A robot mower's cutting height is set by a knob in a tray on top of its tower; this part closes the tray against rain and clippings, and the owner lifts it off by hand, without tools. Take the tower's top face as datum. The part lies flush in a recess 94.6 × 150.6 mm and 2.5 mm deep, with corner radii of 45.8 mm in front and 25.8 behind. Below the recess the tray's opening is 78.8 × 134.8 mm, and its walls lean inward by 2° going down. The knob, 44 mm across and on the centreline, has its top 8 mm below the datum, and a gauge pin beside it, reaching 33.2 mm from the centreline, rises to 4 mm below. A notch in the tower's rear edge admits a fingernail. It lives outdoors; 3,000 are needed a year.

The cap must seal and hold, yet come off by hand, so I use friction instead of screws or a latch. A 2.5 mm plate, 94 × 150 mm, fills the recess with 0.3 mm of play all round. It stays clear of the gauge pin by 1.5 mm.

A skirt 8.5 mm deep goes down into the tray. Its outside leans by 2°, like the tray's wall, so the gap is an even 1.4 mm. A 2 mm foam tape round the skirt is squeezed there by about 30%; it both seals and grips. The skirt's inside is 35.9 mm from the centreline, which clears the gauge pin by 2.7 mm.

It is injection moulded in PC, which takes knocks in a thin plate. The grade must be UV-stabilised, as plain PC yellows and turns brittle in the sun. The skirt tapers from 2.1 mm at the plate to about 1.65 mm at its foot, so it leaves the tool freely, and the mould parts under the plate.

The model, in FreeCAD:

```python
"""Tower cap. z is up from the ground, so the tower's top face, the datum, lies at z = 344; the front looks toward -y."""

import math
import FreeCAD as App
import Part
from FreeCAD import Vector

TOWER_PLAN = [(54.5, -278, 53), (54.5, -113, 33)]
TOWER_TOP = 344
CAP_RIM, CAP_T, CAP_SKIRT = 7.5, 2.5, 16.5


def lean(height, degrees):
    return height * math.tan(math.radians(degrees))


def both(half):
    """Points at +x and their mirror images."""
    return [*half, *[(-p[0], *p[1:]) for p in reversed(half)]]


def inset(corners, by):
    """The rounded polygon that runs so far inside another."""
    moved = []
    for a, b, c in zip(corners[-1:] + corners, corners, corners[1:] + corners[:1]):
        u = Vector(b[0] - a[0], b[1] - a[1], 0).normalize()
        v = Vector(c[0] - b[0], c[1] - b[1], 0).normalize()
        p = Vector(b[0], b[1], 0) + Vector(-u.y - v.y, u.x + v.x, 0) * (by / (1 + u.dot(v)))
        moved.append((p.x, p.y, b[2] - by))
    return moved


def rounded(corners, z):
    """A wire at height z through corners (x, y, radius)."""
    ends, edges = [], []
    for a, b, c in zip(corners[-1:] + corners, corners, corners[1:] + corners[:1]):
        p, radius = Vector(b[0], b[1], z), b[2]
        u = (Vector(a[0], a[1], z) - p).normalize()
        v = (Vector(c[0], c[1], z) - p).normalize()
        half = u.getAngle(v) / 2
        middle = (u + v).normalize() * (radius / math.sin(half) - radius)
        ends.append((p + u * (radius / math.tan(half)), p + middle, p + v * (radius / math.tan(half))))
    for here, there in zip(ends, ends[1:] + ends[:1]):
        edges.append(Part.Arc(*here).toShape())
        edges.append(Part.makeLine(here[-1], there[0]))
    return Part.Wire(edges)


def drafted(corners, z0, z1, degrees, by):
    """A prism of this outline, less by, at z0; it narrows toward z1 by the draft."""
    return Part.makeLoft([rounded(inset(corners, by + lean(abs(z - z0), degrees)), z) for z in (z0, z1)], True, True)


cap = drafted(both(TOWER_PLAN), TOWER_TOP - CAP_T, TOWER_TOP, 0, CAP_RIM)
cap = cap.fuse(drafted(both(TOWER_PLAN), TOWER_TOP - CAP_T, TOWER_TOP - 11, 2, CAP_SKIRT)).removeSplitter()  # the skirt, whose foam band seals the tray and holds the cap
cap = cap.cut(drafted(both(TOWER_PLAN), TOWER_TOP - CAP_T, TOWER_TOP - 11, -1, CAP_SKIRT + 2.1)).removeSplitter()

result = cap
Part.show(result)
```
